Inside a prosthetic thumb sits a small linear drive; this part holds it together. Datum: the lead screw's axis at the motor plate, y along the screw, z to the thumb's pad.

- Piston: 5.92 mm, guided along y, its rear face travelling from y = 5 to 13.5; a 3.2 mm lug on it reaches 4.4 mm to -x and must not turn.
- Gearmotor: 12 × 10 mm, 24 mm long plus 1.5 mm terminals, axis at z = -9.5. From y = 9 on its metal can is a 12 mm round with flats above and below.
- Thrust bearing: 8 mm across, 3.5 mm deep, in front of the plate.
- Plate screws: 1.6 mm thread-forming, at x = ±5.8, z = -2.6.
- Slide sensor: 21 × 5 × 3 mm, its face at x = 4.2, from y = 6.7. Its tang, 1.2 mm high at z = 0, reaches 2.35 mm to -x into the piston and travels with it from y = 13.9 to 22.4.
- Thumb: a mortise 6.7 mm wide, from z = 5.4 to its end at z = 8.3, with countersunk M2 × 6 screws at y = 9.2 and 15.8, their heads flush at z = 10.4. The pocket is 16.6 mm wide; beyond y = 28.1 there is room only below z = -9.
- Live circuit board: at z = -15.8, with wire ends 1.5 mm high at x = ±5.6 and a 1.6 mm thread-forming screw at x = 0, y = 28.3.

The screw pushes with 90 N. 100 a year.

Guide, motor pocket and sensor seat must lie true to each other in very little room, so they are one powder-printed PA12 piece. The guide is then reamed to 6 mm, in the same jig that drills the plate's screw pilots. Ahead of the bearing's recess it is 15 mm long, about two and a half piston diameters. But the piston runs out of it: at full reach only 19 - 13.5 = 5.5 mm is still guided, less than one diameter, and the 0.08 mm of play lets it tilt by 0.8°. It doesn't jam there, since the link on its front end then pushes within 3° of the axis, and so with less than 5 N sideways. A channel beside it leads the lug with 0.2 mm a side.

The 90 N must pass into the thumb without loading the board. A keel 6.4 mm wide stands on top of the guide and fills the mortise; over its 2.9 mm of engaged height the pressure is about 5 MPa. Two M2 inserts in the keel let screws pull it home. Their holes end 0.9 mm above the guide.

Below the motor a floor 1.1 mm thick keeps the metal can off the board's tracks. It has two wells, 2.8 mm wide, for the wire ends. They pass right through the floor, so there only air parts the wire ends from the can's round flank, about 1 mm of it. A crossbar behind the motor's terminals ties the side walls together and takes the board's screw.

The model, in build123d:

```python
"""Thumb housing. Its floor lies between the motor's can and the board's tracks."""

import math
from build123d import *

LEAD_IN = 0.3
PILOT_D = 1.25
PILOT_DEPTH = 7
SIDE_PLAY = 0.3
DRIVE_PIN = (7, 6.6)
SHEET = 2  # links and motor plates
DRIVE_LINK = 7
LINK_PIN_TIP = (0.8, 0.15)
PIN_CLIP, CLIP_PLAY = (1.5, 4, 0.4), 0.05  # DIN 6799: groove, outside, thickness
FOLD_SPRING = (0.8, 5, 10, 20.3)
MODULE = 0.5
GEAR_TEETH = 19
WASHER = (3.2, 7, 0.5)
END_PLAY = 0.05
CENTRES = MODULE * GEAR_TEETH
MOTOR_W = 12
MOTOR_H = 10
THRUST = (3, 8, 3.5)
MOTOR_PLAY = 0.25
RECESSES = {"finger": (WASHER[1] + 0.6, WASHER[2] + 0.7), "thumb": (THRUST[1] + 0.6, THRUST[2] + 0.4)}  # in the housing's rear face, for washer or bearing
HOUSING_W = 16
GUIDES = {"finger": (7, 5), "thumb": (6, 4.6)}
PLATE_SCREW = (5.8, -2.6)
PLATE_LOBE = 2.2
PLATE_TOP = 4.8
BLADE_W = 2.4
NUT_AT = 3.8
NUT_LUG = (3.2, 4.4)
SLIDING_NUT = (4.94, 7.8)
STOP_PLAY, OVERRUN = 0.2, 0.6  # the lug's play in its channel; the second value is only for the fingers' housings, which share the function below
TANG_WAYS = {"finger": (13.9, 29.2), "thumb": (9.2, 25.2)}
POT_AT, POT_SIZE, LOBE_L = {"finger": (5.1, 11.1), "thumb": (4.2, 6.7)}, (3, 21, 5), 6.5  # the sensor's face and rear end
LINK_X = BLADE_W / 2 + 0.15  # inner faces of the drive links
PISTON_Z = 8
FINGER_REAR = -44
FINGER_PISTON_PIN = DRIVE_PIN[0] - math.sqrt(DRIVE_LINK**2 - (PISTON_Z - DRIVE_PIN[1]) ** 2)
PISTONS = {"finger": (28, 6.2, FOLD_SPRING[1] + 0.2, 20.8), "thumb": (17, 2.5, 3.2, 13.7)}  # rear to pin, shoulder to pin, bore and its depth
THUMB_BACK = -23.3
THUMB_SCREW_Y = -7.5
THUMB_REAR = 33.2
THUMB_HOUSING_L, CROSSBAR = 19, (26.3, 30.3)
KEEL_SCREWS = (9.2, 15.8)
KEEL_R = 3.2
KEEL_TOP = 8.3
THUMB_BOARD_X = (2.4, 44.4)
PAD_ROWS, PAD_PITCH, PAD_WELL = (-9.5, 5.6), 2.2, (2.8, 4.3)  # two rows of five wire pads; their wells in the housing's floor (width, depth) keep a wire's end of 1.5 a millimetre from the motor
THUMB_BOARD_SCREWS = [(4.9, 0), (41.8, -6.6), (41.8, 6.6)]  # along and across the thumb
UP = (0, 0, 1)
DOWN = (0, 0, -1)
AHEAD = (0, 1, 0)
BACK = (0, -1, 0)


def belt(discs):
    """The way counter-clockwise round discs (x, y, r), as (start, end, centre, r, sweep) of the arc on each. A negative r is a hollow, 0 a corner."""
    turns = [math.atan2(b[1] - a[1], b[0] - a[0]) - math.acos((a[2] - b[2]) / math.dist(a[:2], b[:2])) for a, b in zip(discs, [*discs[1:], discs[0]])]
    arcs = []
    for (x, y, r), a, b in zip(discs, [turns[-1], *turns], turns):
        sweep = (b - a) % math.tau if r >= 0 else -((a - b) % math.tau)
        arcs.append(((x + r * math.cos(a), y + r * math.sin(a)), (x + r * math.cos(b), y + r * math.sin(b)), (x, y), r, sweep))
    return arcs


def outline(discs):
    arcs, edges = belt([(*d, 0)[:3] for d in discs]), []
    for (start, end, centre, r, sweep), after in zip(arcs, [*arcs[1:], arcs[0]]):
        if abs(r * sweep) > 1e-6:
            edges.append(Edge.make_three_point_arc(start, Vector(centre) + (Vector(start) - Vector(centre)).rotate(Axis.Z, math.degrees(sweep / 2)), end))
        if math.dist(end, after[0]) > 1e-6:
            edges.append(Edge.make_line(end, after[0]))
    return Face(Wire(edges))


def rounded(x, y, w, h, r):
    return [(x + i * (w / 2 - r), y + j * (h / 2 - r), r) for i, j in ((1, 1), (-1, 1), (-1, -1), (1, -1))]


def prism(discs, start, end, plane=Plane.XY, mode=Mode.ADD):
    """Extrudes an outline on a plane, from start to end along its normal."""
    extrude(plane.offset(start) * (discs if isinstance(discs, Face) else outline(discs)), end - start, dir=plane.z_dir, mode=mode)


def across(discs, width, mode=Mode.ADD):
    prism(discs, -width / 2, width / 2, Plane.YZ, mode)


def block(x, y, z, mode=Mode.ADD):
    prism([(x[0], y[0]), (x[1], y[0]), (x[1], y[1]), (x[0], y[1])], *z, mode=mode)


def turned(profile, at=(0, 0, 0), along=UP, mode=Mode.ADD):
    """Revolves a profile of (radius, height) about an axis."""
    frame = Plane(at, z_dir=along)
    revolve(Face(Wire.make_polygon([frame.from_local_coords((r, 0, z)) for r, z in profile])), Axis(at, along), mode=mode)


def hole(d, at, along, depth, lead=0.0, point=False):
    """A hole with a lead-in or countersink of that size a side, ending flat or in a drill's point."""
    mouth = [(d / 2 + lead, 0), (d / 2, lead)] if lead else [(d / 2, 0)]
    turned([(0, 0), *mouth, (d / 2, depth), (0, depth + 0.3 * d * point)], at, along, Mode.SUBTRACT)


def insert_seat(d, at, along, depth=6):
    hole(d + 1, at, along, 4)
    hole(d + 0.2, at, along, depth)


PLATE_HOLES = [(side * PLATE_SCREW[0], PLATE_SCREW[1]) for side in (-1, 1)]


def housing(kind, length, floor, front):
    """Guide, nut channel, motor pocket and sensor face of an actuator; its walls stand on z = floor and reach y = front."""
    half, roof, (guide, crown), (face, _) = HOUSING_W / 2, MOTOR_H / 2 + MOTOR_PLAY - CENTRES, GUIDES[kind], POT_AT[kind]
    (lug, reach), (nut, nut_length) = NUT_LUG, SLIDING_NUT
    flanks = {"finger": [(-4.9, 2.3, 1.3), (-6.2, roof), (face, roof), (face - 1, 2.6, 1)], "thumb": [(-reach - 0.2, 1.7, 1.3), (-reach - 1.5, roof), (crown, roof)]}
    with BuildPart() as part:
        prism([(-half, floor), (half, floor), (half, -POT_SIZE[2] / 2), (-half, -POT_SIZE[2] / 2)], -length, 0, Plane.XZ)
        if front > length:
            block((-half, half), (length, front), (floor, roof - 0.7))
        prism([(0, 0, crown), *flanks[kind]], -length, 0, Plane.XZ)
        prism([(0, 0, PLATE_TOP + 0.3), (PLATE_LOBE - half, PLATE_SCREW[1], PLATE_LOBE), (-half, roof - 1), (half, roof - 1), (half - PLATE_LOBE, PLATE_SCREW[1], PLATE_LOBE)], -LOBE_L, 0, Plane.XZ)
        block((face, half + 1), (LOBE_L, length + 1), (-POT_SIZE[2] / 2, 6), Mode.SUBTRACT)
        block((-MOTOR_W / 2 - MOTOR_PLAY, MOTOR_W / 2 + MOTOR_PLAY), (0, CROSSBAR[0]), (-CENTRES - MOTOR_H / 2 - 0.2, roof), Mode.SUBTRACT)
        across(rounded(18.3, -CENTRES, 14.4, 6, 2), HOUSING_W, Mode.SUBTRACT)
        if kind == "finger":
            stop, r = FINGER_PISTON_PIN - FINGER_REAR - PISTONS[kind][0] + NUT_AT + OVERRUN - STOP_PLAY, nut / 2 + STOP_PLAY
            across([(y, 0, r) for y in (-3, stop)], nut_length + 2 * STOP_PLAY, Mode.SUBTRACT)
            block((LINK_X + SHEET - LINK_PIN_L - SIDE_PLAY, face - 0.9), (length - 4, length), (-r, r), Mode.SUBTRACT)  # room for the links of a closed finger
        else:
            prism([(0, y, KEEL_R) for y in KEEL_SCREWS], 0, KEEL_TOP)
            block((-reach - STOP_PLAY, 0), (0, length), (-lug / 2 - STOP_PLAY, lug / 2 + STOP_PLAY), Mode.SUBTRACT)
        hole(guide, (0, length, 0), BACK, length, LEAD_IN)
        hole(RECESSES[kind][0], (0, 0, 0), AHEAD, RECESSES[kind][1], LEAD_IN)
        block((-2.4, 2.4), (0, RECESSES[kind][1]), (roof, 0), Mode.SUBTRACT)  # the recess opens into the motor's pocket, and leaves no skin
        prism([(y, 0, 1) for y in TANG_WAYS[kind]], 0, half, Plane.YZ, Mode.SUBTRACT)
        for x, z in PLATE_HOLES:
            hole(PILOT_D, (x, 0, z), AHEAD, PILOT_DEPTH)
    return part.part


LINK_PIN_GRIP = 2 * (LINK_X + SHEET) + END_PLAY
LINK_PIN_L = LINK_PIN_GRIP + PIN_CLIP[2] + CLIP_PLAY + LINK_PIN_TIP[0]
THUMB_BOARD_MID = sum(THUMB_BOARD_X) / 2
THUMB_LEAD_PADS, THUMB_DRIVE_PADS = ((PAD_ROWS[0], side * PAD_ROWS[1]) for side in (1, -1))


def wire_pad(row, k):
    return row[0] + PAD_PITCH * (k - 2), row[1]


floor, (width, depth) = THUMB_BACK - THUMB_SCREW_Y, PAD_WELL
wells = THUMB_REAR - THUMB_BOARD_MID - wire_pad(THUMB_LEAD_PADS, 4)[0] - width / 2
with BuildPart() as part:
    add(housing("thumb", THUMB_HOUSING_L, floor, CROSSBAR[1]))
    across([(CROSSBAR[0] - 0.6, -4), (CROSSBAR[0] + 1, floor + 7), (CROSSBAR[1], floor + 5), (CROSSBAR[1] + 1, floor + 5), (CROSSBAR[1] + 1, -4)], HOUSING_W + 2, Mode.SUBTRACT)
    block((-MOTOR_W / 2 - MOTOR_PLAY, MOTOR_W / 2 + MOTOR_PLAY), (THUMB_HOUSING_L + 1, CROSSBAR[1]), (floor + 7, 0), Mode.SUBTRACT)
    for x in (-PAD_ROWS[1], PAD_ROWS[1]):
        block((x - width / 2, x + width / 2), (wells, CROSSBAR[0]), (floor, floor + depth), Mode.SUBTRACT)
    hole(PILOT_D, (0, THUMB_REAR - THUMB_BOARD_SCREWS[0][0], floor), UP, 8)
    for y in KEEL_SCREWS:
        insert_seat(2, (0, y, KEEL_TOP), DOWN, 4.4)

result = part.part
```
